- Two of these gears in series take motion from a wheel to the brush of a pool robot; 80,000 a year.
- Datum: the wheel's axis, which is also the brush's.
- The wheel has an internal ring of 60 teeth, module 1.25, 20° pressure angle. The first idler's axis is 29.375 mm off the datum.
- The brush gear has 28 teeth. The second idler's axis is 25.625 mm off the datum and 16.25 mm from the first.
- Each turns on a fixed stainless sleeve, 9 mm outside and 8.5 mm long, between a collar and a 12 mm washer.
- Speed 180 rpm. A jammed brush puts 82 N on a tooth.
- No seals and no grease: pool water and sand reach it.

The centre distances settle the teeth. In the ring, (60 − z) × 1.25 / 2 = 29.375 gives z = 13, and against the brush gear (28 + 13) × 1.25 / 2 = 25.625 agrees. The two can be the same part.

Acetal runs on wet stainless steel without grease. The gear is 8 mm wide, which leaves 0.5 mm of end play on the sleeve. At 82 N the tooth root sees about 82 / (8 × 1.25 × 0.26) = 32 MPa, which acetal carries for a short jam.

The bore is 9.2 mm, for 0.2 mm of play with water and fine sand about. About 2 mm of material remains between bore and tooth root, so there is nothing to core out. The teeth are thinned by 0.125 mm for backlash. The mould is a plain two-part one.

CAD program (CadQuery, mm):

```python
"""Idler. z is its own axis, not the wheel's, and counts outward from the middle of the robot, so the gear begins at z = 105.3."""

import math
import cadquery as cq

PLAY = 0.2
BRUSH_MODULE = 1.25
IDLER_TEETH = 13
GEAR_WIDTH, BACKLASH = 8, 0.25
WHEEL_GEAR_X = 105.3
IDLER_SLEEVE = (8, 9, 8.5)  # bore, outside, length
LEAD = 0.3


def polar(r, degrees):
    return r * math.cos(math.radians(degrees)), r * math.sin(math.radians(degrees))


def involute(module, teeth, z, thick, above, below):
    """Teeth of 20 degrees pressure angle, one of them on +x: so much thicker than half the pitch, so high above and below the pitch circle."""
    pitch = module * teeth / 2
    base, tip, root = pitch * math.cos(math.radians(20)), pitch + above, pitch - below

    def half_angle(r):
        roll, at_pitch = math.acos(base / max(r, base)), math.radians(20)
        return math.degrees((math.pi * module / 2 + thick) / (2 * pitch) + math.tan(at_pitch) - at_pitch - math.tan(roll) + roll)

    def point(r, way, k):
        return polar(r, k * 360 / teeth + way * half_angle(r))

    # the flanks run straight inward from the base circle to the root
    middle = (base + tip) / 2
    profile = cq.Workplane("XY", origin=(0, 0, z)).moveTo(*point(root, -1, 0))
    for k in range(teeth):
        profile = (
            profile.lineTo(*point(base, -1, k))
            .threePointArc(point(middle, -1, k), point(tip, -1, k))
            .lineTo(*point(tip, 1, k))
            .threePointArc(point(middle, 1, k), point(base, 1, k))
            .lineTo(*point(root, 1, k))
        )
        if k < teeth - 1:
            profile = profile.lineTo(*point(root, -1, k + 1))
    return profile.close()


def gear(module, teeth, z):
    """A moulded spur gear from z up; this one stays solid."""
    return involute(module, teeth, z, -BACKLASH / 2, 0.9 * module, 1.25 * module).extrude(GEAR_WIDTH)


result = (
    gear(BRUSH_MODULE, IDLER_TEETH, WHEEL_GEAR_X)
    .faces(">Z")
    .workplane(origin=(0, 0, 0))
    .hole(IDLER_SLEEVE[1] + PLAY)
    # lead-in of the bore
    .edges(cq.selectors.NearestToPointSelector((0, 0, WHEEL_GEAR_X)))
    .chamfer(LEAD)
)
```
